The fixed half of a 20-bit optical encoder has to hold its bearings, light source and circuit board in line, near 100 °C. Heights run from the plane where a flat spring is screwed on with two M2.5 screws at (±19, 0). Two bearings of 21 mm outside diameter lie at 2 to 7 and 8.5 to 13.5. A 33.2 mm glass disc turns at 16 to 17, and a chip 0.9 mm thick under the board must stay 0.5 above it. The 47 mm board has three M2 screws at a radius of 19.6, at 90, 210 and 330 degrees. The light source is a 4.7 mm can, 4.7 high, with a 5.4 mm flange, and shines up through the disc at (0, -14.5). 20,000 a year.

The scanner's gap hangs on the distance from bearing seat to board, so both have to belong to one piece. I die cast it in A380, then bore the seat and face the three board posts in one holding.

Both bearings share one straight bore of 21.03 mm, with room for retaining compound and a lip at the front. The posts end at 18.4, which is disc, gap and chip added up. They stand outside the disc and clear it by about 0.7 mm.

The plate is 3.5 mm thick, from 10 to 13.5. The light source's flange stops against its underside, so its lens ends at 14.7, 1.3 mm short of the disc. A relief for that flange cuts into the bearing hub and leaves 1.2 mm of wall there. Two legs reach down to the spring.

The part in build123d (millimetres):

```python
"""Encoder body. One seat takes both bearings; the posts that set the scanner's gap are faced with it."""

from functools import cache
from math import cos, hypot, radians, sin, tan
from build123d import *

PITCH = {2: 0.4, 2.5: 0.45, 3: 0.5, 4: 0.7, 5: 0.8}
STOCK = 0.5
DRAFT_OUT = 1.5
DRAFT_IN = 3
GLUE_PLAY = 0.03
ENCODER_D = 47
ENCODER_BEARING = (12, 21, 5)
ENCODER_BEARINGS_AT = (2, 8.5)
ENCODER_HUB_D, BODY_FRONT, LIP_BORE, PLATE_T, LEG_SPAN, LEG_D, LEG_THREAD = 27, 1, 18.6, 3.5, 38, 5.6, 6.5
DISC_AT = 16
DISC_T = 1
TRACK_R = 14.5
SCANNER_T = 0.9
SCANNER_GAP = 0.5
POST_R = 19.6
POST_D = 4.4
POST_THREAD = 5.5
EMITTER_HOLE = 4.75
EMITTER_RELIEF_D = 6.35
EMITTER_RELIEF_R = 14.9


def polar(radius, angle):
    return radius * cos(radians(angle)), radius * sin(radians(angle))


def lean(depth, draft):
    return depth * tan(radians(draft))


ENCODER_TOP = ENCODER_BEARINGS_AT[1] + ENCODER_BEARING[2]
PLATE_AT = ENCODER_TOP - PLATE_T
POST_TOP = DISC_AT + DISC_T + SCANNER_GAP + SCANNER_T
LEGS = [(side * LEG_SPAN / 2, 0) for side in (1, -1)]
POSTS = [polar(POST_R, 90 + 120 * k) for k in range(3)]
SCAN = (0, -TRACK_R)
UP = (Align.CENTER, Align.CENTER, Align.MIN)
ENCODER_SEAT_R = (ENCODER_BEARING[1] + GLUE_PLAY) / 2
ENCODER_SEAT = [(ENCODER_SEAT_R + 0.6, ENCODER_TOP + 0.3), (ENCODER_SEAT_R, ENCODER_TOP - 0.3), (ENCODER_SEAT_R, ENCODER_BEARINGS_AT[0]),
                (LIP_BORE / 2, ENCODER_BEARINGS_AT[0]), (LIP_BORE / 2, BODY_FRONT - 0.5)]


def drilled_depth(size, thread):
    return thread + 3 * PITCH[size]


def outline(points, plane=Plane.XY):
    """A polygon through (u, v) or (u, v, corner radius)."""
    with BuildSketch(plane) as sketch:
        Polygon(*[p[:2] for p in points], align=None)
        for radius in sorted({p[2] for p in points if len(p) > 2}):
            corners = sketch.vertices()
            fillet([min(corners, key=lambda v: hypot(v.X - p[0], v.Y - p[1])) for p in points if p[2:] == (radius,)], radius)
    return sketch.sketch


def section(points):
    return outline(points, Plane.XZ)


def bored_out(contour):
    """The section of what a boring cut removes: all between the contour and the axis."""
    return section([*contour, (0, contour[-1][1]), (0, contour[0][1])])


def drilled(diameter, depth):
    """A blind hole with the drill's point, down from z = 0."""
    with BuildPart() as hole:
        revolve(section([(0, 0), (diameter / 2, 0), (diameter / 2, -depth), (0, -depth - diameter / 2 / tan(radians(59)))]), Axis.Z)
    return hole.part


def tapped(size, thread):
    """A blind tapped hole, down from z = 0."""
    with BuildPart() as hole:
        add(drilled(size - PITCH[size], drilled_depth(size, thread)))
        with Locations((0, 0, -thread)):
            Cylinder(size / 2, thread, align=UP)
    return hole.part


def pins(points, diameter, root, top, draft=DRAFT_IN):
    """Drafted round bosses, or the die's pins for cored holes, of that diameter at their tips."""
    foot = diameter / 2 + lean(abs(top - root), draft)
    with BuildPart() as pin:
        revolve(section([(0, root), (foot, root), (diameter / 2, top), (0, top)]), Axis.Z)
    with BuildPart() as group:
        with Locations(*points):
            add(pin.part)
    return group.part


@cache
def encoder_body_casting():
    """The encoder's body as it leaves the die, which parts at the plate's front face."""
    seat, floor = ENCODER_BEARING[1] / 2 - STOCK, ENCODER_BEARINGS_AT[0] + STOCK
    with BuildPart() as casting:
        revolve(section([
            (LIP_BORE / 2 - 2 * STOCK, BODY_FRONT), (ENCODER_HUB_D / 2, BODY_FRONT), (ENCODER_HUB_D / 2 + lean(PLATE_AT, DRAFT_IN), PLATE_AT, 1), (ENCODER_D / 2, PLATE_AT),
            (ENCODER_D / 2 - lean(PLATE_T, DRAFT_IN), ENCODER_TOP), (seat, ENCODER_TOP), (seat - lean(ENCODER_TOP - floor, DRAFT_IN), floor), (LIP_BORE / 2 - STOCK, floor)]), Axis.Z)
        add(pins(LEGS, LEG_D, PLATE_AT + 1, 0))
        add(pins(POSTS, POST_D, ENCODER_TOP - 1, POST_TOP + STOCK, DRAFT_OUT))
    return casting.part


with BuildPart() as body:
    add(encoder_body_casting())
    revolve(bored_out(ENCODER_SEAT), Axis.Z, mode=Mode.SUBTRACT)
    split(bisect_by=Plane.XY.offset(POST_TOP), keep=Keep.BOTTOM)
    with Locations(Plane.XY.offset(POST_TOP)), Locations(*POSTS):
        add(tapped(2, POST_THREAD), mode=Mode.SUBTRACT)
    with Locations(*LEGS), Locations(Rot(180, 0, 0)):
        add(tapped(2.5, LEG_THREAD), mode=Mode.SUBTRACT)
    with Locations((0, -EMITTER_RELIEF_R)):
        Cylinder(EMITTER_RELIEF_D / 2, PLATE_AT, align=UP, mode=Mode.SUBTRACT)
    with Locations(SCAN):
        Cylinder(EMITTER_HOLE / 2, ENCODER_TOP, align=UP, mode=Mode.SUBTRACT)

result = body.part
```
